The bow half of a survey boat's pontoon draws off by hand. Its open end needs a closure that also receives the other half.

Measured from the joint plane, positive into the bow half:
- The bow tube starts at 2 mm. It is 80 mm outside, with a bore anywhere from 76.2 to 77.3 mm.
- The other half's nose is 71.8 mm across and reaches 38 mm in. It must slide freely without rattling.
- An outside clamp of 80 mm bore covers the first 28 mm.

The tube must stay dry with the joint open and under 0.3 m of water. The closure is never removed. Make 20 a year, for river water and sunlight.

I turn this cup from ABS, because the socket has to be round and true to the seat that aligns it with the tube.

The outside is 76 mm, so it fits the smallest bore and leaves about 0.5 mm a side in a nominal 77 mm tube for gap-filling adhesive. The bond is 41 mm long. A 2 mm flange of 80 mm sets the depth without standing proud under the clamp.

The socket is 72 mm across, 0.1 mm a side over the nose, with a 0.6 mm lead-in. It is 41 mm deep, so the nose never bottoms and the flanges meet first.

Wall and floor are 2 mm. At 0.3 m depth the water presses with 3 kPa, and the floor, taken as simply supported, sees 1.24 × 0.003 × 36² / 2² = 1.2 MPa.

The part in CadQuery (millimetres):

```python
"""Bulkhead."""

import cadquery as cq

LEAD_IN = 0.6
HULL_D = 80
HULL_WALL = 1.5
HULL_BORE = HULL_D - 2 * HULL_WALL
BOND_LINE = 0.5  # for gap-filling polyurethane: the bore of extruded pipe strays from 76.2 to 77.3
PLUG_D, PLUG_LENGTH, PLUG_FLANGE, PLUG_WALL = HULL_BORE - 2 * BOND_LINE, 43, 2, 2  # bonded bulkheads
SOCKET_D = 72

BULKHEAD_OUTSIDE = [(PLUG_D / 2 - LEAD_IN, PLUG_LENGTH), (PLUG_D / 2, PLUG_LENGTH - LEAD_IN), (PLUG_D / 2, PLUG_FLANGE), (HULL_D / 2, PLUG_FLANGE), (HULL_D / 2, 0)]
BULKHEAD_INSIDE = [(SOCKET_D / 2 + LEAD_IN, 0), (SOCKET_D / 2, LEAD_IN), (SOCKET_D / 2, PLUG_LENGTH - PLUG_WALL), (0, PLUG_LENGTH - PLUG_WALL)]
points = BULKHEAD_OUTSIDE + BULKHEAD_INSIDE + [(0, PLUG_LENGTH)]

result = cq.Workplane("XZ").polyline(points).close().revolve(360, (0, 0), (0, 1))
```
